A hydraulic cylinder lies between the two side plates of a grapple's jaw, near their back edges. It needs a shield against branches and stones that fall on the jaw.

Datum: the line of the plates' back edges, from their inner corner.

- The plates' inner faces are 320 mm apart. The edges run straight for 292 mm to the next corner, which is rounded to 80 mm.
- A valve on the cylinder fills the first 54 mm, up to the level of the edges, while the jaw is open. As the jaw closes the valve draws back towards the corner and rises to about 11 mm above the edges.
- Two adjusters on that valve lie within 46 mm of the middle, and reach 85 mm from the corner while the jaw is open. As it closes they rise and draw back towards the corner: they pass 60 mm at 6 mm below the edges.
- Debris may rest on the shield with 1 kN.
- It stays on for life and should stiffen the jaw's back.
- 200 a year.

What shapes this guard is the pair of adjusters. A flat plate set low enough to be welded to the inner faces would hit them. So the middle is raised and the two sides slope down.

It is 5 mm S355, laser-cut and creased twice by 20 degrees. The creases lie 45 mm in from the sides, so the flat crown is 230 mm wide and spans both adjusters. It shields their ends only for the first 13 degrees or so of the jaw's closing; after that they lie bare, like the valve. The side edges lie 16 mm below the crown. With the crown 9 mm above the plates' edges, its underside is 4 mm above them, and the guard's edges meet the plates 7 mm below, in a corner that takes a fillet weld.

The length is 198 mm. Placed 64 mm from the corner, it clears the valve by 10 mm and ends before the far rounding.

Taken as a flat strip on two supports, it sees 1,000 × 320 / 4 / (198 × 5² / 6) = 97 MPa.

The part in build123d (millimetres):

```python
"""Wide guard. The top of its crown lies on y = 0, 9 mm above the plates' edges, and its flanges slope down to the jaw plates.
z runs along the edges, from 64 mm off their inner corner."""

from math import cos, radians, sin, tan
from build123d import *

def polar(radius, angle, centre=(0, 0)):
    return centre[0] + radius * cos(radians(angle)), centre[1] + radius * sin(radians(angle))


GUARD_T = 5
BEND_R = 8
WIDE_Y = 160
GUARD_L = 198
GUARD_FLANGE = 45
GUARD_ANGLE = 20


def round_off(sketch, *corners):
    for x, y, radius in corners:
        fillet(sketch.vertices().sort_by_distance((x, y, 0))[0], radius)


def outline(*corners):
    """A polygon of (x, y[, corner radius])."""
    with BuildSketch() as sketch:
        Polygon(*[corner[:2] for corner in corners], align=None)
        round_off(sketch, *[corner for corner in corners if len(corner) == 3])
    return sketch.sketch


def symmetric(*half):
    return outline(*half, *[(-x, *rest) for x, *rest in reversed(half) if x])


half = WIDE_Y

crease, edge = half - GUARD_FLANGE, (half, -GUARD_FLANGE * tan(radians(GUARD_ANGLE)))
with BuildPart() as guard:
    extrude(symmetric((crease - GUARD_T * tan(radians(GUARD_ANGLE / 2)), -GUARD_T, BEND_R), polar(GUARD_T, -90 - GUARD_ANGLE, edge), edge,
                      (crease, 0, BEND_R + GUARD_T)), GUARD_L)

result = guard.part
```
